This cover keeps fingers and a water hose out of a trolley's chain drive. Datum: the drive axle's centre at the trolley's middle; x outward, y rearward, z up, in mm.

- Chain: in the plane x 70, round the axle and a motor shaft at y -196, z 151.5. It sweeps 36.4 round each. A disc of 78 mm and a bolt's head on the motor shaft reach x 98.
- Support: a square tube's flat top at z 86.5, from x 105 to 145.
- It holds two M12 sensors, parallel to x, at y -173, z 134 and y -171, z 166.
- A second sheet at x 50 closes the inner side from y -133 rearward, and the rear, and is cut to follow this part.
- Above, a hose reel sweeps a radius of 335 round y -247, z 541. From its underside the hose runs down to a roller at y 110, z 200.
- Wet surroundings; 30 a year.

One folded sheet can be the foot, the outer wall and the roof. I laser-cut it from 1.5 mm DC01 and fold it twice on the brake; 30 a year would not pay for a press tool.

The foot lies on the tube's top, with two 5.5 mm screw holes on the tube's centre line. The wall stands at x 106, which is 8 mm outside the bolt's head. The roof's top is at z 195, 11 mm under the reel's sweep; its underside clears the disc by 3 mm. Front and rear edges leave over 10 mm to the chain.

That sheet alone would leave the front open from the wall to the gearbox, whose side is at x 36, and fingers could reach the chain 11 mm behind the edge. They could reach it from the inner side too: a roof that ended at x 50, over the second sheet, would be 14 mm short of the gearbox, and the second sheet starts 13 mm behind it. So the roof reaches in to x 39, and a third 1.5 mm sheet, folded twice, is welded on: across the front edges from the wall to x 38, back beside the gearbox to y -133, and out to the second sheet at x 50. It reaches from the roof down to z 60, and behind the gearbox to z 25, as low as the second sheet. It is cut clear of the tube, the gearbox's foot, the plate under that and the foot's bolts; above the plate, the gaps this leaves are 6 mm or less. A slot 60 mm wide, from its lower edge up to z 181.5, lets it down over the 50 mm boss round the motor shaft; the gearbox's side, 2 mm away, covers the slot.

The hose comes down toward the rear, so behind the motor shaft the roof ends and the wall's edge falls at 45 degrees, much as the chain does, to a 20 mm upstand. The sensors sit in two 12.5 mm holes in the wall, where a nut on each side sets their gap. The sheet is powder-coated once the other two are welded on.

The model, in build123d:

```python
"""Chain guard. x is as in the brief; y runs from the chassis' front end, with the drive axle at 1638; z = 0 is the tube's top, 86.5 above the axle's centre."""

import math
from build123d import *

X, Y, Z = Vector(1, 0, 0), Vector(0, 1, 0), Vector(0, 0, 1)


def sin(degrees):
    return math.sin(math.radians(degrees))


def cos(degrees):
    return math.cos(math.radians(degrees))


def tan(degrees):
    return math.tan(math.radians(degrees))


def polar(radius, degrees):
    return radius * cos(degrees), radius * sin(degrees)


T40 = (40, 40, 2)
CLEAR = {3: 3.4, 4: 4.5, 5: 5.5, 6: 6.6, 8: 9, 10: 11, 12: 13}
WHEEL_D = 180
AXLE_Z = WHEEL_D / 2
LENGTH, OVERHANG = 1768, 130  # of the chassis; from each end to its axle
REAR_AXLE_Y = LENGTH - OVERHANG
BEARING_X = 125
BEARING_H = 36.5
PAD_T = 10
FRAME_Z = AXLE_Z + BEARING_H + PAD_T  # underside of the square tube, from the floor
RAIL_TOP = FRAME_Z + T40[1]
CHAIN_X, CHAIN_PITCH, CHAIN_LINKS, TEETH = 70, 12.7, 54, 15  # 08B-1
CHAIN_CENTRES = (CHAIN_LINKS - TEETH) * CHAIN_PITCH / 2
MOTOR_PLATE_T = 10
OUTPUT_H = 95
TRAVEL_Z = FRAME_Z + MOTOR_PLATE_T + OUTPUT_H
CHAIN_SLOPE = math.degrees(math.asin((TRAVEL_Z - AXLE_Z) / CHAIN_CENTRES))
TRAVEL_Y = REAR_AXLE_Y - CHAIN_CENTRES * cos(CHAIN_SLOPE)
GUARD_X, GUARD_T, GUARD_TOP, GUARD_YS, GUARD_SCREW_YS = 106, 1.5, 285, (1395, 1686), (1415, 1640)
SKIRT_X = CHAIN_X - 20
SKIRT_FOOT = 115
SKIRT_FRONT = 1505
FRONT_X, FRONT_LAP = 38, 0.5  # the front sheet's side, 2 from the gearbox; how far it runs into the first sheet, where they are welded
GUARD_SLOPE = 45
GUARD_UPSTAND = 20
GUARD_KNEE_Y = GUARD_YS[1] - (GUARD_TOP - SKIRT_FOOT) / tan(GUARD_SLOPE)
COUNT_VANES = 4
COUNTER_R = 29
COUNTERS_AT = [Vector(TRAVEL_Y, TRAVEL_Z) + polar(COUNTER_R, k * 0.75 * 360 / COUNT_VANES - CHAIN_SLOPE) for k in (0, 1)]


def at(x, y, z, up=Z, right=None):
    """A place whose z axis points along up."""
    return Location(Plane((x, y, z), x_dir=right or (Y if abs(up.X) > 0.99 else X), z_dir=up))


def block(xs, ys, zs, mode=Mode.ADD):
    """A box between these limits."""
    with Locations((min(xs), min(ys), min(zs))):
        Box(*(abs(b - a) for a, b in (xs, ys, zs)), align=Align.MIN, mode=mode)


def rod(d, start, end, *places, mode=Mode.ADD):
    """A cylinder along the z axis, or along that of each place."""
    with Locations(*[place * Pos(0, 0, (start + end) / 2) for place in places or [Location()]]):
        Cylinder(d / 2, abs(end - start), mode=mode)


def bore(d, start, end, *places):
    rod(d, start, end, *places, mode=Mode.SUBTRACT)


def fold(corners, t, plane, start, end, radius=None):
    """Folded sheet: its middle runs through the corners on plane, and it reaches from start to end across them."""
    points = [Vector(p) for p in corners]
    lefts = [Z.cross(b - a).normalized() for a, b in zip(points, points[1:])]
    out = [(a + b) / (1 + a.dot(b)) * t / 2 for a, b in zip(lefts[:1] + lefts, lefts + lefts[-1:])]
    with BuildSketch(mode=Mode.PRIVATE) as strip:
        Polygon(*[p - o for p, o in zip(points, out)], *[p + o for p, o in zip(points, out)][::-1], align=None)
        for p, o, a, b in zip(points[1:], out[1:], lefts, lefts[1:]):
            inward = o if a.cross(b).Z > 0 else -o
            fillet(strip.vertices().sort_by_distance(p + inward)[0], radius or t)
            fillet(strip.vertices().sort_by_distance(p - inward)[0], (radius or t) + t)
    across = Vector(*(abs(v) for v in plane.z_dir))
    extrude(Pos(across * start) * (plane * strip.sketch), amount=end - start, dir=across)


t, top, knee, rear = GUARD_T, GUARD_TOP - RAIL_TOP, GUARD_KNEE_Y, GUARD_YS[1]
on_slope = lambda z: (knee + (top - z) / tan(GUARD_SLOPE), z)
low, plate, ahead = SKIRT_FOOT - RAIL_TOP, FRAME_Z + MOTOR_PLATE_T - RAIL_TOP, (GUARD_YS[0] - 2 * t, TRAVEL_Y + 56)
side, front, back = FRONT_X + t / 2, GUARD_YS[0] + FRONT_LAP - t / 2, SKIRT_FRONT - t / 2
with BuildPart() as front_sheet:  # across the front, back beside the gearbox, and out to the second sheet
    fold([(GUARD_X + FRONT_LAP, front), (side, front), (side, back), (SKIRT_X + t, back)], t, Plane.XY, low, top - t + FRONT_LAP)
    for xs, ys, high in [((0, BEARING_X), ahead, plate + 3.5),  # clear of the plate under the gearbox
                         ((0, 58), ahead, plate + 11.5),  # the gearbox's foot
                         ((0, FRONT_X + 4), ahead, plate + 20),  # the foot's bolts
                         ((0, FRONT_X + 4), (TRAVEL_Y - 30, TRAVEL_Y + 30), TRAVEL_Z + 30 - RAIL_TOP),  # the boss round the motor shaft
                         ((GUARD_X - 7, BEARING_X), ahead, 3.5)]:  # the square tube
        block(xs, ys, (2 * low, high), Mode.SUBTRACT)
with BuildPart() as guard:
    fold([(BEARING_X + 12, t / 2), (GUARD_X + t / 2, t / 2), (GUARD_X + t / 2, top - t / 2), (FRONT_X + t - FRONT_LAP, top - t / 2)], t, Plane.XZ, *GUARD_YS)
    with BuildSketch(Plane.YZ):
        Polygon((knee, top), (knee, top - 3 * t), on_slope(top - 3 * t), on_slope(GUARD_UPSTAND), (rear, GUARD_UPSTAND), (rear, top), align=None)
    extrude(amount=BEARING_X, mode=Mode.SUBTRACT)
    for y in GUARD_SCREW_YS:
        bore(CLEAR[5], 0, t, Pos(BEARING_X, y))
    bore(12.5, 0, t, *[at(GUARD_X, p.X, p.Y - RAIL_TOP, X) for p in COUNTERS_AT])
    add(front_sheet.part)

result = guard.part
```
